Two of these are needed a year, one for each driven wheel of an indoor robot. The housing sits on the outside of a side wall and holds two ball bearings, 12 x 28 x 8, for the wheel's axle. Measured outward from the wall, the gearmotor's centring pilot, 21.96 in diameter, comes through to 2.1 mm; its M4 threads lie behind the wall on a 41 mm circle. A 16 mm collar on the axle runs from 3 to 11 and is cross-pinned to the motor's shaft at 7. That 3 mm pin must be driven in and out with motor, housing and axle mounted; the wheel is off for it, as its tyre reaches in to 5 and would bar the punch. The turning hub starts at 35, and a 1.9 mm ring in front of it shuts the bearings in. The wheel's rim leaves 110 mm of diameter free. The wheel's middle is at 29 and carries 190 N, with side forces of 95 N at a radius of 97.5.

Motor, axle and bearings have to share one line, so I turn the housing from 6061 bar and cut both bores in one chucking. The 22 mm bore centres on the motor's pilot. The 28 mm seat begins at 11, behind the axle's collar, and is 20 deep: two bearings with 4 mm between them. That ends the housing at 31, and the closing ring stays 2.1 short of the hub.

The bearings' middles are then 12 mm apart, at 15 and 27. A side force gives 95 x 97.5 / 12 = 770 N on each, and the wheel's load adds 190 x 14 / 12 = 220 N on the outer one. Over a seat of 28 x 8 that is 4.4 MPa.

Four 4.5 mm holes let long screws run through to the motor. An outside diameter of 54 leaves 4.25 mm of wall on both sides of each hole. A 6 mm cross hole at 7 passes the pin and its punch.

The model, in build123d:

```python
"""Bearing housing. Takes the motor's pilot and two 6001 bearings"""

from math import radians, sin, tan
from build123d import *

FORE = (1, 0, 0)
UNDER = (Align.CENTER, Align.CENTER, Align.MAX)
CUT = Mode.SUBTRACT
CLEAR = {2: 2.4, 2.5: 2.9, 3: 3.4, 4: 4.5, 5: 5.5, 6: 6.6}
HOUSING_D, HOUSING_L, HOUSING_BORE, MOTOR_PCD = 54, 31, 22, 41
BEARING_D = 28
BEARING_W = 8
BEARING_GAP = 4
SEAT_Z = HOUSING_L - 2 * BEARING_W - BEARING_GAP
COLLAR_D = 16
PIN_Z = 7


def outline(points, plane=Plane.XY):
    """A flat face through the corners (x, y); a third number rounds that corner."""
    if sum(a[0] * b[1] - a[1] * b[0] for a, b in zip(points, [*points[1:], points[0]])) < 0:
        points = points[::-1]
    corners = []
    for before, here, after in zip([points[-1], *points], points, [*points[1:], points[0]]):
        at, r = Vector(here[:2]), here[2] if len(here) > 2 else 0
        back, on = (Vector(before[:2]) - at).normalized(), (Vector(after[:2]) - at).normalized()
        half = radians(back.get_angle(on)) / 2
        corners.append((at + back * r / tan(half), at + (back + on).normalized() * (r / sin(half) - r), at + on * r / tan(half)) if r else (at,))
    edges = []
    for here, after in zip(corners, [*corners[1:], corners[0]]):
        if len(here) > 1:
            edges.append(Edge.make_three_point_arc(*here))
        if (after[0] - here[-1]).length > 1e-6:
            edges.append(Edge.make_line(here[-1], after[0]))
    return plane * Face(Wire(edges))


def spin(profile, mode=Mode.ADD):
    """Revolves the corners (radius, z) about z."""
    revolve(outline(profile, Plane.XZ), Axis.Z, mode=mode)


def spots(way, *points):
    """A hole pattern: one place for each screw head, with z pointing out of the work."""
    return [Location(Plane(p, z_dir=way)) for p in points]


def circle(pcd, at=Location()):
    return [at * Rot(0, 0, a) * Pos(pcd / 2, 0) for a in range(45, 360, 90)]


def on(frame, pattern):
    return [frame * at for at in pattern]


def holes(pattern, d, home=Location(), depth=8):
    """Holes down from the places of a pattern, for a piece whose own origin lies at home."""
    with Locations(*on(home.inverse(), pattern)):
        Cylinder(d / 2, depth, align=UNDER, mode=CUT)


HOUSING_HOLES = circle(MOTOR_PCD, Pos(0, 0, HOUSING_L))
PIN_HOLE, PUNCH_HOLE = (spots(FORE, (d / 2, 0, PIN_Z)) for d in (COLLAR_D, HOUSING_D))

bore, seat, r = HOUSING_BORE / 2, BEARING_D / 2, HOUSING_D / 2
with BuildPart() as housing:
    spin([(bore + 0.5, 0), (r - 0.5, 0), (r, 0.5), (r, HOUSING_L - 0.5), (r - 0.5, HOUSING_L), (seat + 0.5, HOUSING_L), (seat, HOUSING_L - 0.5), (seat, SEAT_Z), (bore, SEAT_Z), (bore, 0.5)])
    holes(HOUSING_HOLES, CLEAR[4], depth=HOUSING_L)
    holes(PUNCH_HOLE, 6, depth=HOUSING_D)  # way for the cross pin and its punch

result = housing.part
```
